In a small drone, a 13 × 19 mm video module gives off 0.93 W under a closed canopy, and this part spreads that heat into the passing air. Its datum is the top of a heat-conducting sticky tape, 10 × 12 mm, centred 1.2 mm behind the module's middle; below lies a deck 15.8 mm wide, from 1.75 to 2.55 mm down, then plugs 4 mm down, while the canopy's sides are more than 9.4 mm from the centre line, its hooks begin 12 mm fore and aft, and an antenna wire passes more than 3.5 mm above. Near each corner stands a knuckle of the deck, which runs outward, slanting 24° fore or aft. Its long upper edges are rounded at 2.5 mm, but its inner end is cut off sharp, parallel to the centre line: it begins 7.4 mm from the centre line and 9.2 mm fore or aft of the module's middle, and rises to 0.3 mm above the datum. Mass counts in flight, and the yearly need is 200,000.

More surface is the aim, at almost no mass. Aluminium conducts well enough at 0.1 mm thickness, and the finished piece weighs about 480 mm² × 0.1 mm × 2.7 mg/mm³ = 0.13 g.

The flat top is 22 mm long, which stops 1 mm short of the canopy's hooks at each end. Two sides, 16 mm long, turn down past the deck's edges with 0.7 mm to spare, and end 0.5 mm above the plugs. The top's four corners are rounded at 2 mm to clear the deck's knuckles: at 1 mm they would overlap them by up to 0.06 mm in height, while 2 mm leaves 0.29 mm of air there. Each face measures about 480 mm² in all, nearly twice the module's 247 mm².

A progressive die trims the strip, wipes both sides down over a 0.3 mm inner radius and cuts the piece off. Black anodising lets it radiate as well. The tape alone holds it, since it weighs so little. The module's temperature in hover has to be tested.

The part in build123d (millimetres):

```python
"""Heat spreader. It lies on the tape, z = 0, and reaches down on both sides of the deck.

The origin is over the video module's middle, 1.2 mm ahead of the tape's; y points aft.
"""

from build123d import *

SPREADER, SPREADER_T, SPREADER_BEND = (15.6, 22), 0.1, 0.3
SKIRT_X, SKIRT_L, SKIRT_H = 8.7, 16, 3.6  # the spreader's two turned-down sides

with BuildPart() as part:
    with BuildSketch(Plane.XZ) as section:
        Polygon((-SKIRT_X, SPREADER_T - SKIRT_H), (SKIRT_X, SPREADER_T - SKIRT_H), (SKIRT_X, SPREADER_T), (-SKIRT_X, SPREADER_T), align=None)
        fillet(section.vertices().group_by(Axis.Y)[-1], SPREADER_BEND + SPREADER_T)
        with Locations((0, -SKIRT_H)):
            RectangleRounded(2 * (SKIRT_X - SPREADER_T), 2 * SKIRT_H, SPREADER_BEND, mode=Mode.SUBTRACT)
    extrude(amount=SKIRT_L / 2, both=True)
    with BuildSketch():
        RectangleRounded(*SPREADER, 2)  # the corners clear the ends of the deck's knuckles
    extrude(amount=SPREADER_T)

result = part.part
```
